- Holds the small magnet that an angle sensor reads in a robot's wheel motor.
- Datum: the mouth of a steel shielding cup, on the wheel's axis. The cup is bored 10 mm across and 4 mm deep, and turns with the wheel at up to 169 rpm.
- Magnet: a disc 6 mm across and 2.5 mm thick, magnetised across its face. Its face must lie level with the cup's mouth, 1.3 mm from the sensor's chip.
- The steel must not draw the field away from the sensor, so the magnet must keep at least 1 mm from it all round and behind.
- Nothing may work loose: the space is closed once the motor is built.
- Quantity: 600 a year.

This part is a spacer that the magnet's field must not notice, which rules out steel. Brass C360 is non-magnetic, cuts cleanly and is stiff enough to press in.

It is turned from bar, with outside and bore in one set-up so that the magnet runs true to the axis. The outside is 10.04 mm, a 0.04 mm press in the cup's 10 mm bore, with a 0.4 mm chamfer at the closed end to lead it in. At 4 mm long it fills the cup to its mouth.

The pocket is 6.1 mm across, leaving 0.1 mm for adhesive. At 2.5 mm deep it sets the magnet's face flush. That leaves about 2 mm of brass round the magnet and 1.5 mm behind it, both more than the 1 mm asked for. A small chamfer at the pocket's mouth helps the magnet in.

CAD program (CadQuery, mm):

```python
"""Magnet bush."""

import cadquery as cq

GLUE_GAP = 0.1
PRESS_FIT = 0.04
SENSE_MAGNET_D, SENSE_MAGNET_H = 6, 2.5
MAGNET_BUSH_D = 10
MAGNET_BUSH_H = 4

d = MAGNET_BUSH_D
height = MAGNET_BUSH_H
bore = SENSE_MAGNET_D + GLUE_GAP
depth = SENSE_MAGNET_H

result = (
    cq.Workplane("XY")
    .circle((d + PRESS_FIT) / 2)
    .extrude(height)
    .faces(">Z")
    .edges()
    .chamfer(0.4)
    .faces("<Z")
    .workplane()
    .hole(bore, depth)
    .faces("<Z")
    .edges(cq.selectors.RadiusNthSelector(0))
    .chamfer(0.3)
)
```
